- Keeps a paraglider's lines out of a pusher propeller while the wing lies on the ground behind.
- Datum: the propeller's axis and the blades' mid-plane. The blades are 457 mm across; lines must stay at least 35 mm off their tips.
- Four fixed pads, mirrored left and right, carry it on their outer faces:
  - lower: 264 mm out, 171 mm below the axis, facing outward and 10° down, one M3 screw 58 mm ahead of the mid-plane;
  - upper: 109 mm out, 250 mm above, facing 22° outward from straight up, M3 screws 53 and 23 mm ahead.
- Close by:
  - tyres, 164 mm across, turn outside the lower pads: inner sides 273 mm out, axle 216 mm below the propeller's axis and 69 mm ahead of the mid-plane;
  - the frame's apex, 22 mm wide, reaches 271 mm above the axis, from 62 to 76 mm ahead.
- Lines drag across it at every launch and must not snag.
- Petrol splashes, knocks in the car.
- Weight matters: the trike flies. Twelve needed yearly.

A wide band lets a line slide over it, where a thin rim could let it slip into the blades. I make it 65 mm wide, from the blades' mid-plane forward, so it covers all six screws.

The material is 3 mm polypropylene. It bends under a knock instead of staying dented, and stands splashes of fuel. At 1.24 m long it weighs about 220 g; the same strip in aluminium would weigh 650 g.

It is laser-cut flat with its six 3.4 mm holes, then rolled hot over a form. One arc of 287 mm inner radius, centred 16 mm below the propeller's axis, meets both upper pads and passes 42 mm above the blade tips. Below the arc, straight legs of 118 mm tuck in by 10° and lie flat on the lower pads. They clear the tyres by just under 4 mm, and the arc's front edge just meets the apex.

Between the pads the strip is springy, so the gap under a hard pull has to be tested.

A line can catch on square edges and corners. So the flat outline has 5 mm radii at its four corners, and the edges are scraped to a 1 mm radius all round before the strip is rolled.

CAD program (FreeCAD, mm):

```python
"""Hoop. One strip, rolled hot. The origin is on the rear axle and +y is ahead: the propeller's axis runs along y at z = 216, and its blades' mid-plane is y = -69."""

from math import atan2, cos, degrees, radians, sin, sqrt, tan
import FreeCAD as App
import Part
from FreeCAD import Vector

SPLAY = 23
FOOT_X = 205
STAY_U = 349
STAY_ANGLE = 47
HOOP_R, HOOP_U, HOOP_T, HOOP_W, HOOP_V = 287, 200, 3, 65, -4
HOOP_TUCK = 10
HOOP_LEG = 118
HOOP_SCREW_UP = 11
HOOP_CORNER, HOOP_EDGE = 5, 1  # radii, so that no line snags
FOOT_SCREW_V = (-11,)
STAY_SCREW_V = (-16, -46)
M3_HOLE = 3.4
Y = Vector(0, 1, 0)
SIDES = (-1, 1)


def sind(angle):
    return sin(radians(angle))


def cosd(angle):
    return cos(radians(angle))


def flip(point, side):
    return Vector(side * point.x, point.y, point.z)


def upright_x(u):
    return FOOT_X - u * tan(radians(SPLAY))


STAY_TILT = STAY_ANGLE - SPLAY
_along = upright_x(STAY_U) * sind(STAY_TILT) + (STAY_U - HOOP_U) * cosd(STAY_TILT)
STAY_REACH = sqrt(_along**2 + HOOP_R**2 - upright_x(STAY_U) ** 2 - (STAY_U - HOOP_U) ** 2) - _along
STAY_TOP = (upright_x(STAY_U) + STAY_REACH * sind(STAY_TILT), STAY_U + STAY_REACH * cosd(STAY_TILT))
STAY_BEARING = degrees(atan2(STAY_TOP[0], STAY_TOP[1] - HOOP_U))
HOOP_KNEE = Vector(HOOP_R * cosd(HOOP_TUCK), 0, HOOP_U - HOOP_R * sind(HOOP_TUCK))
LEG_DOWN, LEG_OUT = Vector(-sind(HOOP_TUCK), 0, -cosd(HOOP_TUCK)), Vector(cosd(HOOP_TUCK), 0, -sind(HOOP_TUCK))
HOOP_SEATS = (  # on the hoop's inner face, right side: the point, the way out, and its screws
    (HOOP_KNEE + LEG_DOWN * (HOOP_LEG - HOOP_SCREW_UP), LEG_OUT, FOOT_SCREW_V),
    (Vector(STAY_TOP[0], 0, STAY_TOP[1]), Vector(sind(STAY_BEARING), 0, cosd(STAY_BEARING)), STAY_SCREW_V),
)


def boss(d, start, end):
    """A round boss, or the tool for a hole, from one point to another."""
    way = end - start
    return Part.makeCylinder(d / 2, way.Length, start, way)


def edge(grow):
    knee = HOOP_KNEE + LEG_OUT * grow + Y * HOOP_V
    foot = knee + LEG_DOWN * HOOP_LEG
    return foot, knee, Vector(0, HOOP_V, HOOP_U + HOOP_R + grow), flip(knee, -1), flip(foot, -1)


inner, outer = edge(0), edge(HOOP_T)
outline = [Part.Arc(inner[1], inner[2], inner[3]).toShape()]
outline += Part.makePolygon([inner[3], inner[4], outer[4], outer[3]]).Edges
outline += [Part.Arc(outer[3], outer[2], outer[1]).toShape()]
outline += Part.makePolygon([outer[1], outer[0], inner[0], inner[1]]).Edges
profile = Part.Face(Part.Wire(outline))
part = profile.extrude(Y * -HOOP_W)

# the shortest edges are the strip's four corners
part = part.makeFillet(HOOP_CORNER, [e for e in part.Edges if e.Length < HOOP_T + 0.01])
# runs on along the straight edges, all round both faces
part = part.makeFillet(HOOP_EDGE, [e for e in part.Edges if isinstance(e.Curve, Part.Circle)])

holes = []
for at, out, screws in HOOP_SEATS:
    for side in SIDES:
        for v in screws:
            holes.append(boss(M3_HOLE, flip(at - out, side) + Y * v, flip(at + out * (2 * HOOP_T), side) + Y * v))

result = part.cut(holes)
Part.show(result)
```
